The lower back panel of a robot's trunk carries the emergency stop, the power button and access to the computer's ports. Measure from the centre of the waist joint: x forward, y left, z up, mm.

- Two M3 threaded posts end at x -99.35, y ±58, z 166.
- The trunk's surface lies 109 behind the axis at z 60, 124 at z 130 and 146 at z 200. The panel continues it.
- Below, a band ends 0.9 under a line from z 122 at x 0 to z 52 at x -140. Above, the next panel's edge is at z 179 out to y ±46, then climbs to z 250 at y ±84 and on toward z 360 at y ±160; its corner at y ±46 is rounded to 44. Side panels close the flanks; their rear edge runs from z 122 at x 0 by a corner at x -84, z 160, rounded to 90, to one at x -118, z 280, rounded to 110.
- Stop button: 22 panel hole, 38 head, 36 deep. Power button: 16 hole, 21 collar.
- A computer starts at z 185 inside.
- The soft flap over this access is 88 x 42 with 12 mm corners.
- People hit the stop hard.
- 1,000 a year.

Buttons need a flat seat, and the back is curved and sloping here. I mould a flat pad into it, 92 x 42 mm at x -120 and z 92. It stands out from the surface by under 1 mm at the top of its middle, about 10 mm at its foot and 18 mm at its ends. The stop's hole is at y 20 and the power button's at y -25, which leaves 15.5 mm between the stop's 38 mm head and the power button's collar. At the buttons' nominal 22 and 16 mm the holes would leave the barrels no play, so they are 22.3 and 16.2 mm. The height also keeps the 36 mm deep stop below the computer.

PC-ABS at 2.5 mm takes knocks and lets pad, holes and flap opening come from one mould. They all face backward, along the draw. An opening of the flap's own 88 x 42 mm would leave next to no squeeze to hold it. So the opening is 85 x 39 mm, and the flap reaches 1.5 mm over its edge all round. I ask the flap's designer for a groove round the flap's edge, 1.5 mm deep and 2.5 mm wide, which grips the panel's wall between a lip in front and one behind.

Two wells run in to the posts at z 166, each with a 2 mm floor for an M3 screw. Alone, 74 mm above the stop, they would be too weak for a hard hit: 200 N x 74 mm = 14.8 N m, or 7.4 N m on each 10 mm boss with its 6.6 mm bore, is about 93 MPa, and PC-ABS yields near 50. So the pad has a rest behind it, level with the stop: two posts at y ±39, z 92, and a 3 mm high foot moulded inside the pad over each. I ask the frame's designer for the posts: 55 mm hexagon spacers, 6 mm across flats, in tapped M3 holes in the frame's rear face at x -59.35. They end 0.15 mm short of the feet, so that the wells still seat. Of a 200 N hit on the stop's middle, the left post takes 200 N x 59 / 78 = 151 N and the right one 49 N. The feet are rings with a 1.5 mm wall, to spare the pad's face a sink mark; each meets its post on about 17 mm², so 151 N presses with 9 MPa. The edges follow the neighbouring panels with small seams, so this panel comes off without disturbing the band below.

The model, in build123d:

```python
"""Lower back."""

import math
from bisect import bisect
from dataclasses import dataclass, replace
from functools import cache
from itertools import accumulate
from build123d import *

X, Y, Z = Vector(1, 0, 0), Vector(0, 1, 0), Vector(0, 0, 1)
BOTH = (1, -1)
FAR = 900  # beyond every piece
T6 = 6.35
WALL = 2.5
STANDOFF = 40  # hexagon spacers under the covers
SEAM = 0.3  # each cover stands this far back from a seam
WELL_FLOOR, WELL_PLAY, WELL_WALL = {2: 1.2, 3: 2}, 1.1, 1.7  # screw wells of the covers
PITCH = {2: 0.4, 2.5: 0.45, 3: 0.5, 4: 0.7, 5: 0.8, 6: 1, 8: 1.25, 10: 1.5}
CLEAR = {2: 2.4, 2.5: 2.9, 3: 3.4, 4: 4.5, 5: 5.5, 6: 6.6, 8: 9, 10: 11}  # ISO 273
HEAD = {2: 3.8, 2.5: 4.5, 3: 5.5, 4: 7, 5: 8.5, 6: 10, 8: 13, 10: 16}  # ISO 4762


def outline(*corners):
    """A face through corners (u, v), or (u, v, radius) where the corner is rounded."""
    points, runs = [Vector(*c[:2]) for c in corners], []
    for k, (corner, p) in enumerate(zip(corners, points)):
        if len(corner) == 2:
            runs.append((p, None, p))
            continue
        a, b = (points[k - 1] - p).normalized(), (points[(k + 1) % len(points)] - p).normalized()
        half, r = math.acos(a.dot(b)) / 2, corner[2]
        leg = r / math.tan(half)
        runs.append((p + a * leg, p + (a + b).normalized() * (r / math.sin(half) - r), p + b * leg))
    return closed(runs)


def closed(runs):
    """A face from arcs (start, middle, end), joined by lines."""
    edges = []
    for (first, middle, last), (following, _, _) in zip(runs, runs[1:] + runs[:1]):
        if middle is not None:
            edges.append(Edge.make_three_point_arc(first, middle, last))
        if (following - last).length > 1e-6:
            edges.append(Edge.make_line(last, following))
    return Face(Wire(edges))


def symmetric(*corners):
    """An outline from its half at u > 0."""
    return outline(*corners, *((-c[0], *c[1:]) for c in reversed(corners)))


def oblong(u, v, wide, high, r=None):
    """A rectangle about (u, v) with corners of radius r; without r its ends are round."""
    radius = (min(wide, high) / 2,) if r is None else (r,) if r else ()
    return outline(*((u + a * wide / 2, v + b * high / 2, *radius) for a, b in ((1, -1), (1, 1), (-1, 1), (-1, -1))))


def on(axis, at, face):
    """The face laid across an axis: (u, v) is (y, z) across x, (x, z) across y and (x, y) across z."""
    return {"x": Plane.YZ.offset(at), "y": Plane.XZ.offset(-at), "z": Plane.XY.offset(at)}[axis] * face


def prism(face, axis, a=-FAR, b=FAR):
    return Solid.extrude(on(axis, a, face), {"x": X, "y": Y, "z": Z}[axis] * (b - a))


def drafted(shape, axis, a, b, grow=0, draft=3):
    """An oblong (u, v, wide, high, r) at a, larger all round by grow, that widens toward b."""
    u, v, wide, high, r = shape
    grown = (grow, grow + abs(b - a) * math.tan(math.radians(draft)))
    ends = [on(axis, at, oblong(u, v, wide + 2 * g, high + 2 * g, r + g)) for at, g in zip((a, b), grown)]
    return Solid.make_loft([end.outer_wire() for end in ends], ruled=True)


def rod(at, way, d, length, draft=0):
    """A cylinder from a point; with draft, a cone that widens on its way."""
    plane = Plane(Vector(at), z_dir=way)
    if draft:
        return Solid.make_cone(d / 2, d / 2 + length * math.tan(math.radians(draft)), length, plane)
    return Solid.make_cylinder(d / 2, length, plane)


def block(x=(-FAR, FAR), y=(-FAR, FAR), z=(-FAR, FAR)):
    return Solid.make_box(*(abs(b - a) for a, b in (x, y, z)), Plane((min(x), min(y), min(z))))


def point(place, p):
    return (place * Pos(Vector(p))).position


def direction(place, v):
    return point(place, v) - place.position


def pad(face, axis, a, b, mode=Mode.ADD):
    """Extrudes a sketch from a to b along an axis."""
    extrude(on(axis, min(a, b), face), abs(b - a), dir={"x": X, "y": Y, "z": Z}[axis], mode=mode)


def pocket(face, axis, a=-FAR, b=FAR):
    pad(face, axis, a, b, Mode.SUBTRACT)


def cut(*solids):
    add(list(solids), mode=Mode.SUBTRACT)


@dataclass(frozen=True)
class Screws:
    """Cap screws that bear at the points `at`, `sink` under the surface, and pass through `grip` along `way`."""

    d: float
    length: float
    grip: float
    way: Vector
    at: tuple
    sink: float = 0

    def moved(self, place):
        return replace(self, way=direction(place, self.way), at=tuple(point(place, p) for p in self.at))

    def threads(self):
        """The tapped holes that take them in a bought unit."""
        return [female(self.d, p + self.way * self.grip, p + self.way * (self.length + 1)) for p in self.at]


def wells(way, at, length=8, through=0, d=3):
    """Screws in a cover's wells, whose feet stand on the points `at`."""
    return Screws(d, length, WELL_FLOOR[d] + through, way, tuple(Vector(p) - way * WELL_FLOOR[d] for p in at))


def female(d, a, b):
    return {"male": False, "d": d, "pitch": PITCH[d], "from": list(a), "to": list(b)}


FORE_AFT = Plane((0, 0, 0), x_dir=Z, z_dir=X)  # rows rise along z; the halves lie before and behind
SIDEWAYS = Plane((0, 0, 0), x_dir=Z, z_dir=Y)  # the halves lie left and right


def section(x, y0, y1, z0, z1, above, below, mid, slope):
    """A superellipse across X, widest at mid; both halves lean in from there by slope, the draft."""
    y, half, edges = (y0 + y1) / 2, (y1 - y0) / 2, []
    turns = [k * math.pi / 200 for k in range(201)]
    for high, power in ((z1 - mid, above), (z0 - mid, below)):
        lean = min(slope * abs(high), 0.6 * half)
        rise = [math.sin(t) ** (2 / power) if 0 < k < 200 else 0 for k, t in enumerate(turns)]
        across = [math.copysign(abs(math.cos(t)) ** (2 / power), math.cos(t)) for t in turns]
        fine = [complex(y + (half - lean * r) * a, mid + high * r) for a, r in zip(across, rise)]
        run = [0, *accumulate(abs(b - a) for a, b in zip(fine, fine[1:]))]
        spots = [(bisect(run, s := run[-1] * k / 12) - 1, s) for k in range(1, 12)]
        between = [fine[i] + (fine[i + 1] - fine[i]) * (s - run[i]) / (run[i + 1] - run[i]) for i, s in spots]
        points = [Vector(x, p.real, p.imag) for p in (fine[0], *between, fine[-1])]
        ways = [Vector(0, -lean, way * high).normalized() * (run[-1] / 12) for way in BOTH]
        edges.append(Edge.make_spline(points, ways, parameters=list(range(13)), scale=False))
    return Wire(edges)


def crown(row, depth, full):
    """Rows that close the end over depth; full is 2 for a dome, and more for a drum with a rounded rim."""
    x, y0, y1, z0, z1, above, below, mid = row
    y, out = (y0 + y1) / 2, []
    for f in (1, 0.99, 0.97, 0.93, 0.87, 0.8, 0.7, 0.6, 0.5, 0.4, 0.3, 0.2, 0.1):
        up = math.sqrt(1 - f * f)
        g = (1 - up**full) ** (1 / full)
        sizes = (y + (y0 - y) * f, y + (y1 - y) * f, mid + (z0 - mid) * g, mid + (z1 - mid) * g)
        out.append((x - depth * (1 - up), *sizes, above, below, mid))
    return out


def even(rows, count=22):
    """Rows at even steps, on curves that pass through the given ones and never overshoot them."""
    pairs = list(zip(rows, rows[1:]))
    steps = [math.hypot(b[0] - a[0], max(abs(v - u) for u, v in zip(a[1:5], b[1:5]))) for a, b in pairs]
    rates = [[(v - u) / h for u, v in zip(a, b)] for (a, b), h in zip(pairs, steps)]
    inner = [[2 * p * q / (p + q) if p * q > 0 else 0 for p, q in zip(a, b)] for a, b in zip(rates, rates[1:])]
    slopes, out = [rates[0], *inner, rates[-1]], []
    for i in range(count):
        s, k = i * sum(steps) / (count - 1), 0
        while k < len(steps) - 1 and s > steps[k]:
            s, k = s - steps[k], k + 1
        t, h = s / steps[k], steps[k]
        weights = ((1 + 2 * t) * (1 - t) ** 2, t * t * (3 - 2 * t), t * (1 - t) ** 2 * h, t * t * (t - 1) * h)
        out.append([sum(w * v for w, v in zip(weights, values)) for values in zip(*pairs[k], slopes[k], slopes[k + 1])])
    return out


@cache
def skin(rows, wall=0, end=None, at="fore and aft", draft=1.5):
    """A smooth solid through rows (height, across from, to, deep from, to, fullness above, below, widest line).

    With wall, the room inside it. end = (depth, fullness) closes the last row; other ends are open.
    """
    way, inset = math.copysign(1, rows[-1][0] - rows[0][0]), []
    for k, r in enumerate(rows):
        a, b = rows[max(k - 1, 0)], rows[min(k + 1, len(rows) - 1)]
        sizes = [r[i] + wall * math.hypot(1, (b[i] - a[i]) / (b[0] - a[0])) * (1 if i % 2 else -1) for i in range(1, 5)]
        inset.append([r[0], *sizes, *r[5:]])
    inset[0][0] -= way * bool(wall)
    inset[-1][0] += way * (-wall if end else bool(wall))
    laid = even(inset[:-1] + crown(inset[-1], way * (end[0] - wall), end[1]) if end else inset)
    wires = []
    for k, r in enumerate(laid):
        a, b = laid[max(k - 1, 0)], laid[min(k + 1, len(laid) - 1)]
        steep = min(math.hypot(1, max(abs(b[1] - a[1]), abs(b[2] - a[2])) / (b[0] - a[0])), 4)
        wires.append((SIDEWAYS if at == "sideways" else FORE_AFT) * section(*r, math.tan(math.radians(draft)) * steep))
    return Solid.make_loft(wires)


def trunk(mid, *rows):
    """Rows of a skin from (z, half width, back, front, fullness in front, fullness behind)."""
    return tuple((z, -half, half, back, front, before, behind, mid) for z, half, back, front, before, behind in rows)


def moulding(outside, rooms, pull, parting, screwed=None, inserts=None, slides=()):
    """A moulded cover: its outer form above the parting, less the rooms that the core forms.

    screwed: screws that lie in wells of the cover. inserts: screws that come from within, into brass inserts.
    """
    bosses, bores = [], []
    for p in screwed.at if screwed else ():
        floor, bore = WELL_FLOOR[screwed.d], HEAD[screwed.d] + WELL_PLAY
        bosses.append(rod(p - pull * floor, pull, bore + 2 * WELL_WALL, 90, draft=1))
        bores.append(rod(p, pull, bore, 90, draft=1).fuse(rod(p, -pull, CLEAR[screwed.d], floor + 1)))
    if bosses:
        rooms, outside = [room.cut(*bosses) for room in rooms], outside.cut(*bores)
    for p in inserts.at if inserts else ():
        foot = p + pull * inserts.grip
        rooms = [rooms[0].cut(rod(foot, pull, 8, 60, draft=0.7).cut(rod(foot, pull, 4, 3), rod(foot + pull * 3, pull, 4, 60, draft=-0.7))), *rooms[1:]]
    below = Plane(pull * parting, z_dir=pull).location * block(z=(-FAR, 0))
    with BuildPart() as cover:
        add(outside, clean=False)
        for steel in (below, *rooms[::-1], *slides):
            add(steel, mode=Mode.SUBTRACT, clean=False)
    cover.part.mould = {"outside": outside, "rooms": [below, *rooms], "pull": pull, "slides": slides}
    return cover.part


TORSO_ROWS = trunk(0, (0.5, 108, -108, 108, 2, 2), (60, 103, -109, 110, 2.1, 2), (130, 107, -124, 117, 2.3, 2), (200, 124, -146, 127, 2.5, 2.1),
                   (270, 144, -162, 135, 2.7, 2.3), (330, 152, -162, 137, 2.7, 2.6), (380, 145, -147, 114, 2.4, 2.5), (420, 108, -126, 80, 2, 2.2),
                   (460, 62, -94, 50, 2, 2.1), (492, 49, -72, 38, 2, 2), (548, 46, -61, 34, 2, 2))
FLANK = ((0, 122), (66, 190, 200), (110, 300, 110), (68, 392, 55), (0, 396), (-58, 392, 55), (-118, 280, 110), (-84, 160, 90))  # seen from the side
WAIST_LINE = ((0, 122), (-140, 52))  # top of the white band behind
BACK_YOKE = ((46, 179, 44), (84, 250, 120), (160, 360), (160, 480))
CHEST_WINDOW = (0, 262, 72, 24, 12)
BUTTON_PAD, BUTTON_X, STOP_Y, POWER_Y = (0, 92, 92, 42, 21), -120, 20, -25
REST_Y, FOOT_HIGH = 39, 3  # posts on the frame behind the pad, and the pad's feet over them
PORT_OPENING = (0, 145, 85, 39, 10.5)  # the 88 x 42 flap reaches 1.5 over its edge
FRAME_X = 53
FRAME_OUT = FRAME_X + T6
COVER_POSTS = {"Chest": (1, 24, CHEST_WINDOW[1]), "Lower back": (-1, 58, 166), "Back yoke": (-1, 88, 342), "Spine panel": (-1, 36, 358)}


def post_wells(name):
    way, y, z = COVER_POSTS[name]
    return wells(-X * way, [(way * (FRAME_OUT + STANDOFF), s * y, z) for s in BOTH])


def flank_region(grow=0):
    face = outline(*FLANK)
    return prism(Face(face.outer_wire().offset_2d(grow, Kind.INTERSECTION)) if grow else face, "y")


def over_line(a, b, shift=0):
    """All that lies above the line from a to b, seen from the side."""
    a, b = Vector(*a), Vector(*b)
    a, b = a + (a - b) * 3, b + (b - a) * 3
    return prism(outline((a.X, a.Y + shift), (b.X, b.Y + shift), (b.X, FAR), (a.X, FAR)), "y")


with BuildPart() as form:
    add(skin(TORSO_ROWS))
    cut(prism(Pos(0, -2 * SEAM) * symmetric(*BACK_YOKE), "x"), block(z=(300, FAR)))
    add(drafted(BUTTON_PAD, "x", BUTTON_X, -90, draft=6))
    pocket(oblong(*PORT_OPENING), "x", -FAR, 0)
    cut(rod((0, STOP_Y, BUTTON_PAD[1]), -X, 22.3, FAR), rod((0, POWER_Y, BUTTON_PAD[1]), -X, 16.2, FAR))  # play for barrels of 22 and 16
room = skin(TORSO_ROWS, WALL).fuse(drafted(BUTTON_PAD, "x", BUTTON_X + WALL, -88, -WALL, draft=6))
feet = []  # rings inside the pad, which bear on the posts when the stop is hit
for s in BOTH:
    foot = rod((BUTTON_X + WALL + FOOT_HIGH, s * REST_Y, BUTTON_PAD[1]), -X, 7, FOOT_HIGH + 1, draft=1)
    feet.append(foot.cut(rod((BUTTON_X, s * REST_Y, BUTTON_PAD[1]), X, 4, 9, draft=1)))
room = room.cut(*feet)
under = block((-300, 100), z=(-10, 200)).cut(over_line(*WAIST_LINE))

result = moulding(form.part, [room, flank_region(SEAM), under], -X, 4, post_wells("Lower back"))
```
